- Carries a ball bearing that presses on a wheel chain in a combat robot and takes up its wear.
- Mounts on a 4 mm steel wall with an upright slot 6.6 mm wide. It is set anywhere along the slot and clamped from the wall's far side.
- From the wall's near face, the chain's mid-plane is 33 mm out.
- Bearing: double-row, 10 × 26 × 12 mm, sealed; the chain runs on its outer ring. The inner ring is about 15 mm across its shoulder.
- Side load: some 600 N with the chain worn and fully taken up.
- Dust and chips; strong shaking.
- Four a year.

The bearing stands well out from a slotted wall, so the core is a short post with a broad foot. The foot is 26 mm across and 4 mm thick. It bridges the slot and keeps the post square when an M6 bolt pulls it against the wall.

A 14 mm stem carries the load out. At the foot, 600 N × 29 mm gives 17 N m, or about 67 MPa with the bolt's thread inside, which C45 takes easily. The stem is also smaller than the inner ring's shoulder, so it can't rub on the seal or the outer ring.

The shoulder lies 27 mm from the wall, which centres the bearing on the chain. The spindle is 11.5 mm long, half a millimetre less than the bearing, so a screw and washer clamp the ring and not the spindle. The piece is turned from bar and tapped M6 at both ends.

The part in build123d (millimetres):

```python
"""Front tensioner core."""

from build123d import *

PITCH = {3: 0.5, 4: 0.7, 5: 0.8, 6: 1, 8: 1.25, 10: 1.5, 12: 1.75}
EDGE = 0.5  # lead-in chamfer
SNUG = 0.02  # play of a bearing that is pushed on by hand
WALL_T = 4
INNER_Y = 195
BAY_Y = INNER_Y + WALL_T
REAR_CHAIN_Y, FRONT_CHAIN_Y = 215, 232  # mid-planes of the rear and front wheel chains; like the wall's faces, from the robot's centre plane
TENSIONER_D, TENSIONER_FOOT_T = 26, 4
ROLLER, CORE_STEM = (10, TENSIONER_D, 12), 14  # 3000-2RS
HIGH = (Align.CENTER, Align.CENTER, Align.MAX)


def half_section(*corners):
    """A sketch to revolve about z, through corners (diameter, z) or (diameter, z, chamfer)."""
    points, flat = [], [Vector(c[0] / 2, c[1]) for c in corners]
    for k, corner in enumerate(corners):
        here, neighbours = flat[k], (flat[k - 1], flat[(k + 1) % len(flat)])
        points += [here + (other - here).normalized() * corner[2] for other in neighbours] if len(corner) > 2 else [here]
    with BuildSketch(Plane.XZ) as section:
        Polygon(*points, align=None)
    return section.sketch


def holes(d, depth, places):
    """Holes down the z axis of each place."""
    with Locations(*places):
        Cylinder(d / 2, depth, align=HIGH, mode=Mode.SUBTRACT)


def pilot_depth(size, depth):
    return depth + 3 * PITCH[size]


def blind_threads(size, depth, places):
    holes(size, depth, places)
    holes(size - PITCH[size], pilot_depth(size, depth), places)


def facing(point, way):
    return Location(Plane(point, z_dir=way))


CORE_SHOULDERS = [y - ROLLER[2] / 2 - BAY_Y for y in (REAR_CHAIN_Y, FRONT_CHAIN_Y)]
CORE_SPINDLE, CORE_THREAD = ROLLER[2] - 0.5, 12
shoulder = CORE_SHOULDERS[1]

length, spindle = shoulder + CORE_SPINDLE, ROLLER[0] - SNUG
with BuildPart() as core:
    revolve(half_section((0, 0), (TENSIONER_D, 0, EDGE), (TENSIONER_D, TENSIONER_FOOT_T, EDGE), (CORE_STEM, TENSIONER_FOOT_T), (CORE_STEM, shoulder),
                         (spindle, shoulder), (spindle, length, EDGE), (0, length)), Axis.Z)
    blind_threads(6, CORE_THREAD, [facing((0, 0, 0), (0, 0, -1)), facing((0, 0, length), (0, 0, 1))])

result = core.part
```
